A quadcopter's camera hangs between two side plates at the nose, which also guard it in a crash. You have the right one. Its inner face touches the 19 mm wide camera. Give places as (forward of the camera's pivot, above the bottom deck), in mm.

- Pivot at (0, 19.35): an M2 x 6 screw with a 0.5 wave washer clamps the camera, and needs 2.5 of thread in it.
- Cross bar at (19, 4.35), held by an M2 x 8 cap screw.
- Bottom deck: 2.5 thick, with a pocket 0.5 deep. The pocket has a stop edge 2.9 ahead of the pivot, and a side edge 0.1 from the inner face, on the camera's side, that runs from 7.5 ahead to the deck's front at 15.5. Top deck: underside at 38.5, thickness 2.5, front edge at 15.3. An M3 x 8 screw enters through each deck 11.7 ahead of the pivot, 3 outside the inner face.
- The lens reaches 21.6 from the pivot.

The pivot screw's head must not stick out sideways. Outdoors; 1,500 a year.

This part takes knocks in the camera's place and holds threads in its edges, so I mill it from 6061-T6, which bends before it breaks.

The M3 screws sit 3 mm outside the inner face. A thickness of 6 mm puts them in the middle with 1.5 mm of metal on either side. Their threads are 7 mm deep; the screws use 5.5 mm at the top and 6 mm in the pocket.

At the pivot 6 mm would be too much for the M2 x 6 screw. The rear part is thinned to 3 mm: 6 - 3 - 0.5 leaves the 2.5 mm of thread asked for, and the head stays 0.5 mm below the outer face. The bar's screw head sits in a 1.5 mm counterbore and stands 0.5 mm proud.

The foot stands in the deck's pocket with 0.1 mm of play at the heel and along the inner face. The heel stops it from turning on its screw one way only, the pocket's side edge both ways, so one screw is enough to hold it straight. The nose reaches 28 mm ahead of the pivot, 6 mm past the lens. A lip rises in front of the top deck's edge and shields it. A large window saves mass.

The model, in FreeCAD:

```python
"""Right cheek. Lies on its inner face, z outward: x runs forward and y up. The camera's pivot is at (63, 23.5), the bottom deck's top at y = 4.15."""

import math
import FreeCAD as App
import Part
from FreeCAD import Vector

M3 = 3
M2_CLEAR = 2.2
BUTTON_H = 1.65
PLATE_T = 2.5
ARM_T = 6
POST_H = 30
Z_BOTTOM = BUTTON_H
Z_ARM = Z_BOTTOM + PLATE_T
Z_MIDDLE = Z_ARM + ARM_T
Z_DECK = Z_MIDDLE + PLATE_T
Z_TOP = Z_DECK + POST_H
Z_PAD = Z_TOP + PLATE_T
CAGE_SCREW = (12.5, 74.7)
CHAMFER = 0.3
CAMERA_W, CHEEK_T, CHEEK_WEB = 19, 6, 3  # the 19 mm micro camera seat
CAMERA_PIVOT = (63, 23.5)
CHEEK_HEEL = 66
CHEEK_SUNK = 0.5
Z_CHEEK = Z_ARM - CHEEK_SUNK
CHEEK_OUTLINE = [(CHEEK_HEEL, Z_CHEEK, CHAMFER), (85, Z_CHEEK, 3), (91, 14, 6), (91, 34, 8), (84, Z_PAD, 2), (80, Z_PAD, 0.5), (80, Z_TOP, 1.6), (CHEEK_HEEL, Z_TOP, 1), (56, 29, 5), (56, 18, 5),
                 (CHEEK_HEEL, Z_ARM + 0.7, 1.6)]
CHEEK_WINDOW = [(70, 14.5, 2.5), (85.5, 13.5, 3), (86.5, 33.5, 3), (70, 32.5, 2.5)]
CHEEK_STEP_Y, CHEEK_NOSE_Y, CHEEK_THREAD, CHEEK_DRILLED = 69, 89.3, 7, 8
BAR_AT = (82, 8.5)
BAR_HEAD_D = 4.3
BAR_HEAD_SUNK = 1.5


def bends(corners):
    """For each corner (point, radius): where its arc starts, its middle and where it ends."""
    out = []
    for k, (at, radius) in enumerate(corners):
        back, ahead = ((corners[(k + step) % len(corners)][0] - at).normalize() for step in (-1, 1))
        half = back.getAngle(ahead) / 2
        reach = radius / math.tan(half)
        out.append((at + back * reach, at + (back + ahead).normalize() * (radius / math.sin(half) - radius), at + ahead * reach))
    return out


def outline(corners):
    """A face of straight lines and arcs from corners (x, y, radius)."""
    arcs = bends([(Vector(x, y, 0), radius) for x, y, radius in corners])
    edges = []
    for (start, middle, end), following in zip(arcs, arcs[1:] + arcs[:1]):
        edges.append(Part.Arc(start, middle, end).toShape())
        if (following[0] - end).Length > 1e-6:
            edges.append(Part.LineSegment(end, following[0]).toShape())
    return Part.Face(Part.Wire(edges))


cheek = outline(CHEEK_OUTLINE).extrude(Vector(0, 0, CHEEK_T))
cheek = cheek.cut(outline(CHEEK_WINDOW).extrude(Vector(0, 0, CHEEK_T)))
for x in (CHEEK_STEP_Y - POST_H, CHEEK_NOSE_Y):
    cheek = cheek.cut(Part.makeBox(POST_H, 2 * POST_H, CHEEK_T, Vector(x, CAMERA_PIVOT[1] - POST_H, CHEEK_WEB)))
for x, y in (CAMERA_PIVOT, BAR_AT):
    cheek = cheek.cut(Part.makeCylinder(M2_CLEAR / 2, CHEEK_T + 2, Vector(x, y, -1)))
cheek = cheek.cut(Part.makeCylinder(BAR_HEAD_D / 2, BAR_HEAD_SUNK + 1, Vector(*BAR_AT, CHEEK_T - BAR_HEAD_SUNK)))
for level, way in ((Z_TOP, 1), (Z_CHEEK, -1)):
    mouth = Vector(CAGE_SCREW[1], level, CAGE_SCREW[0] - CAMERA_W / 2)
    inward = Vector(0, -way, 0)
    cheek = cheek.cut(Part.makeCylinder(M3 / 2, CHEEK_THREAD, mouth, inward))
    cheek = cheek.cut(Part.makeCylinder((M3 - 0.5) / 2, CHEEK_DRILLED, mouth, inward))

result = cheek.removeSplitter()
Part.show(result)
```
